Air for a battery enters a robot through the front of its painted plastic base shell, and this part is the visible vent over that spot, on the outside. The shell there is an arc in plan about the robot's vertical axis, within 2 mm, with a radius of 363 at a height of 200 above the floor, 355 at 240, 335 at 283 and 313 at 310; the smooth field is about 65 wide at height 200 and 155 at 300. The shell will be drilled to match the vent's own openings, children's fingers and pencils will probe it, it is wiped daily, and five are needed a year.

The shell curves both ways, so a flat sheet would stand off at its edges. Five a year pay for no tool. I print the vent in resin to the shell's own surface and paint it.

It is a skin 1.6 mm thick, with a 0.1 mm gap behind for adhesive. The outline widens from 28 mm at the bottom to 80 at the top, like the field around it, and keeps inside it all the way. It reaches from a height of about 196 to 298, and its corners are rounded at 2 mm.

Sixty-six holes of 3 mm in 13 rows give 66 × 7.1 = 467 mm² of opening, and no finger enters them. They stand 8 to 13 mm apart along a row, which leaves at least 4.8 mm of resin between neighbours. All run parallel, tilted 20° to suit the sloping front, so the shell behind can be drilled from one direction.

The part in build123d (millimetres):

```python
"""Grille."""

import functools
import math
from bisect import bisect
from build123d import *

BOND = 0.2  # twice the gap for adhesive
COWL_Z = 173
COWL_TOP = 392
COLLAR_R = 238
COWL_EDGE_R = 8
COWL_ROWS = [(160, 279, 365, 296), (200, 278, 360, 294), (240, 276, 349, 290), (283, 271, 329, 281), (310, 265, 307, 273),
             (340, 257, 275, 261), (365, 247, 249, 248), (392, 233, 232, 232)]  # height; radius at the side, front and back
COWL_NOSE = [(0, 1), (8, 1.02), (15, 1.02), (28, 0.68), (46, 0.33), (68, 0.09), (90, 0), (180, 0)]  # angle, share of the front's swell
HOOD = [(160, 15, 0), (215, 16, 0), (240, 17.5, 2.6), (262, 20, 3), (287, 27, 3), (307, 39, 3), (327, 55, 2.8), (345, 72, 2.2), (372, 90, 0), (392, 95, 0)]  # height, angle, step
TONGUE = [(160, 5, 3), (220, 6.2, 3), (260, 9.2, 3), (290, 13, 3), (312, 17.5, 2.6), (340, 24, 0), (392, 30, 0)]
CREASE_W = 8
GRILLE_Z, GRILLE_TOP, GRILLE_W0, GRILLE_W1 = 198, 301, 28, 80
GRILLE_ROWS, GRILLE_HOLE, GRILLE_T, GRILLE_TILT = (3, 4, 4, 4, 4, 5, 5, 5, 5, 6, 7, 7, 7), 3, 1.5, 20
CUT = Mode.SUBTRACT


def sin(a): return math.sin(math.radians(a))


def cos(a): return math.cos(math.radians(a))


def read(rows, x, column=1):
    """A table's column at x, on a smooth curve through its rows that never overshoots them."""
    xs, ys = [r[0] for r in rows], [r[column] for r in rows]
    rates = [(q - p) / (b - a) for a, b, p, q in zip(xs, xs[1:], ys, ys[1:])]
    slopes = [rates[0], *(2 * p * q / (p + q) if p * q > 0 else 0 for p, q in zip(rates, rates[1:])), rates[-1]]
    k = min(max(bisect(xs, x) - 1, 0), len(xs) - 2)
    h = xs[k + 1] - xs[k]
    t = (x - xs[k]) / h
    return (1 + 2 * t) * (1 - t) ** 2 * ys[k] + t * (1 - t) ** 2 * h * slopes[k] + t * t * (3 - 2 * t) * ys[k + 1] + t * t * (t - 1) * h * slopes[k + 1]


def steps(a, b, count):
    return [a + (b - a) * k / count for k in range(count + 1)]


def around(r, angle, z):
    """A point at an angle from straight ahead (-y), toward +x."""
    return Vector(r * sin(angle), -r * cos(angle), z)


def inside(radius, angle, z, depth):
    """The radius of a surface that lies depth under radius(angle, z), measured square to it."""
    r = radius(angle, z)
    across = (radius(angle + 0.5, z) - radius(angle - 0.5, z)) / math.radians(r)
    return r - depth * math.sqrt(1 + across ** 2 + (radius(angle, z + 0.5) - radius(angle, z - 0.5)) ** 2)


def curve(points):
    return Edge.make_spline(points, parameters=list(range(len(points))))


def holes(d, points):
    """Round holes in the sketch that is being drawn."""
    with Locations(*points):
        Circle(d / 2, mode=CUT)


def patch_on(radius, rows, near, far):
    """A skin that follows a shell, from near to far under its outside; rows are (height, first angle, last angle)."""
    wires = []
    for z, a0, a1 in rows:
        lines = [[around(inside(radius, a, z, depth), a, z) for a in steps(a0, a1, 12)] for depth in (near, far)]
        wires.append(Wire([curve(lines[0]), Edge.make_line(lines[0][-1], lines[1][-1]), curve(lines[1][::-1]), Edge.make_line(lines[1][0], lines[0][0])]))
    return Solid.make_loft(wires)


def cowl_radius(angle, z):
    """The cowl's cheeks, without the two raised layers of its front."""
    a = abs((angle + 180) % 360 - 180)
    side, ahead, back = (read(COWL_ROWS, z, k) for k in (1, 2, 3))
    return side + (ahead - side) * read(COWL_NOSE, a) + (back - side) * min(cos(a), 0) ** 2


def hood_radius(angle, z):
    return cowl_radius(angle, z) + read(HOOD, z, 2)


def tongue_radius(angle, z):
    return hood_radius(angle, z) + read(TONGUE, z, 2)


def crease(rows, z):
    """The angles between which a raised layer blends down."""
    ramp = math.hypot(math.degrees(CREASE_W / cowl_radius(read(rows, z), z)), CREASE_W * 0.85 * (read(rows, z + 0.5) - read(rows, z - 0.5)))
    return read(rows, z) - ramp / 3, read(rows, z) + 2 * ramp / 3


def cowl_point(angle, z, depth=0):
    """On the cowl with its two raised layers, or depth under it."""
    if depth:
        normal = (cowl_point(angle + 0.01, z) - cowl_point(angle - 0.01, z)).cross(cowl_point(angle, z + 0.05) - cowl_point(angle, z - 0.05))
        return cowl_point(angle, z) - normal.normalized() * depth
    r = cowl_radius(angle, z)
    for rows in (HOOD, TONGUE):
        start, end = crease(rows, z)
        r += read(rows, z, 2) * (1 + cos(180 * min(max((abs((angle + 180) % 360 - 180) - start) / (end - start), 0), 1))) / 2
    return around(r, angle, z)


def cowl_section(z, depth, level):
    """Round the cowl: tongue, hood and cheeks, with a blend at each crease; level: flat, for an end of the loft."""
    half = [*crease(TONGUE, z), *crease(HOOD, z)]
    angles = [-half[0], *half, *(360 - a for a in half[::-1])]
    lines = [[cowl_point(a, z, depth) for a in steps(a0, a1, count)] for a0, a1, count in zip(angles, angles[1:], (6, 5, 8, 5, 36, 5, 8, 5))]
    return Wire([curve([Vector(p.X, p.Y, z - level * depth) if level else p for p in line]) for line in lines])


@functools.cache
def cowl_form(depth):
    """The cowl with its round collar, as a solid, depth under its outside."""
    knee = COWL_TOP - COWL_EDGE_R
    with BuildPart() as p:
        with BuildSketch(Plane.XZ) as collar:
            Polygon((0, knee - 20), (COLLAR_R + 1 - depth, knee - 20), (COLLAR_R - depth, COWL_TOP - depth), (0, COWL_TOP - depth), align=None)
            fillet(collar.vertices().group_by(Axis.Y)[-1].sort_by(Axis.X)[-1], COWL_EDGE_R - depth)
        revolve(axis=Axis.Z)
        heights = steps(COWL_Z - 3, knee - 0.5, 16)
        add(Solid.make_loft([cowl_section(z, depth, 0.4 * (z in (heights[0], heights[-1]))) for z in heights]))
    return p.part


def grille_plane():
    """Square to the cowl's front, in the middle of the grille."""
    z = (GRILLE_Z + GRILLE_TOP) / 2
    return Plane(around(tongue_radius(0, z), 0, z), x_dir=(1, 0, 0), z_dir=(0, -cos(GRILLE_TILT), sin(GRILLE_TILT)))


def grille_holes():
    height, out = (GRILLE_TOP - GRILLE_Z) / cos(GRILLE_TILT), []
    for k, count in enumerate(GRILLE_ROWS):
        share = (k + 0.7) / (len(GRILLE_ROWS) + 0.4)
        width = GRILLE_W0 + (GRILLE_W1 - GRILLE_W0) * share - 11
        out += [(x, height * (share - 0.5)) for x in steps(-width / 2, width / 2, count - 1)]
    return out


h = (GRILLE_TOP - GRILLE_Z) / cos(GRILLE_TILT) / 2
with BuildPart() as p:
    add(patch_on(tongue_radius, [(z, -10, 10) for z in steps(GRILLE_Z - 12, GRILLE_TOP + 10, 9)], -BOND - GRILLE_T, 1))
    add(cowl_form(-BOND / 2), mode=CUT)
    with BuildSketch(grille_plane()) as s:
        Polygon((-GRILLE_W0 / 2, -h), (GRILLE_W0 / 2, -h), (GRILLE_W1 / 2, h), (-GRILLE_W1 / 2, h), align=None)
        fillet(s.vertices(), 2)
        holes(GRILLE_HOLE, grille_holes())
    extrude(amount=40, both=True, mode=Mode.INTERSECT)

result = p.part
```
